A table-top robot arm stands on this plate. Datum is the point where the axis of the arm's column meets its underside, X forward. The bench has M8 threads at X ±54, Y ±101 and 6 mm dowels at X 0, Y ±89. On top stands a column with a 140 mm foot, 116 mm bore and eight M5 threads on a 131 mm circle, the first 22.5° from X. An electronics tray, 107.4 mm across and 12 mm high, comes out below; its four ears on X and Y are 13.4 mm wide and 5 mm thick, with M3 screws on a 124 mm circle.

M3 screws also hold a socket panel at X -96, Y ±30, a relay holder at X ±61, Y 69.5, and a hot resistor at (99.7, 19.8) and (78.3, -19.8). The arm's cover reaches Y ±92, 14.5 mm above the bench, and the bench bolts must be reached outside it. Loads are 200 Nm of tipping or twist. Foot space is 350 x 250 mm. We need 100 a year.

Tipping over the shorter bolt spacing puts 200 / (2 × 0.108) = 0.93 kN on a bolt, which a 10 mm plate of 6061-T6 carries easily. Aluminium also spreads the resistor's heat. The plate is milled from both sides.

The outline is 234 mm long and widens to 224 mm only where the bench bolts must clear the cover. Its corners are rounded to 8 mm and its edges tumbled, because hands meet them.

A ring 115.92 mm across rises 2 mm above the plate and centres the column. Inside it a 108 mm opening lets the tray through, and 5 mm deep recesses take the tray's ears, so its underside ends flush with the plate's. The column's M5 screws come from below, with their heads sunk 5.4 mm, and nothing stands proud of the face that lies on the bench.

The model, in CadQuery:

```python
"""Base plate."""

import math
import cadquery as cq

CLEARANCE = {2.5: 2.9, 3: 3.4, 4: 4.5, 5: 5.5, 6: 6.6, 8: 9}
COUNTERBORE = {3: 6.5, 4: 8, 5: 9.5, 6: 11}
SLIP = 0.04
CORNER = 6.5  # inside corners of milled pieces

SPIGOT = 2

PLATE_T, PLATE_SIDE = 10, ((106, 36), (86, 70), (64, 112), (-64, 112), (-86, 70), (-128, 48))  # half of the outline
BOLT_AT = (54, 101)
TABLE_PIN_X = 0
COLUMN_BORE = 116
COLUMN_PCD = 131
RESISTOR_X = 89
RESISTOR_FEET = [(10.7, 19.8), (-10.7, -19.8)]
DECK = PLATE_T + SPIGOT  # the floor inside the column
TRAY_HOLE = 108
TRAY_PCD = 124
TRAY_EAR = (14, 5)
PANEL_SCREWS = [(-96, -30), (-96, 30)]
RELAY_AT = (0, 69.5, 30)
RELAY_SCREW_X = 61


def tray_recess():
    """The round opening with four ears, its inside corners rounded for the cutter."""
    width, depth = TRAY_EAR
    recess = cq.Workplane("XY").circle(TRAY_HOLE / 2).extrude(depth)
    for angle in (0, 90):
        recess = recess.union(cq.Workplane("XY").slot2D(TRAY_PCD + width, width, angle).extrude(depth))
    return (
        recess.edges("|Z")
        .filter(lambda e: math.hypot(e.Center().x, e.Center().y) < TRAY_HOLE / 2 + 1)
        .fillet(CORNER)
    )


corners = [*PLATE_SIDE, *[(x, -y) for x, y in PLATE_SIDE[::-1]]]
outline = cq.Sketch().polygon([*corners, corners[0]]).vertices().fillet(8).reset()

plate = (
    cq.Workplane("XY")
    .placeSketch(outline)
    .extrude(PLATE_T)
    .union(cq.Workplane("XY").circle((COLUMN_BORE - 2 * SLIP) / 2).extrude(DECK))  # centres the column
    .cut(cq.Workplane("XY").circle(TRAY_HOLE / 2).extrude(DECK))
    .cut(tray_recess())
)

bolts = [(a * BOLT_AT[0], b * BOLT_AT[1]) for a in (1, -1) for b in (1, -1)]
table_pins = [(TABLE_PIN_X, b * (BOLT_AT[1] - 12)) for b in (1, -1)]
relay = [(way * RELAY_SCREW_X, RELAY_AT[1]) for way in (1, -1)]
resistor = [(RESISTOR_X + x, y) for x, y in RESISTOR_FEET]

plate = (
    plate
    .pushPoints(bolts).circle(CLEARANCE[8] / 2).cutBlind(PLATE_T)
    .pushPoints(table_pins).circle(6 / 2).cutBlind(PLATE_T)
    # column screws, their heads sunk from below
    .polarArray(COLUMN_PCD / 2, 22.5, 360, 8).circle(CLEARANCE[5] / 2).cutBlind(PLATE_T)
    .polarArray(COLUMN_PCD / 2, 22.5, 360, 8).circle(COUNTERBORE[5] / 2).cutBlind(5.4)
    # M3 threads for the tray, panel, relay and resistor
    .polarArray(TRAY_PCD / 2, 0, 360, 4).circle(3 / 2).cutBlind(PLATE_T)
    .pushPoints(PANEL_SCREWS + relay + resistor).circle(3 / 2).cutBlind(PLATE_T)
)

result = plate
```
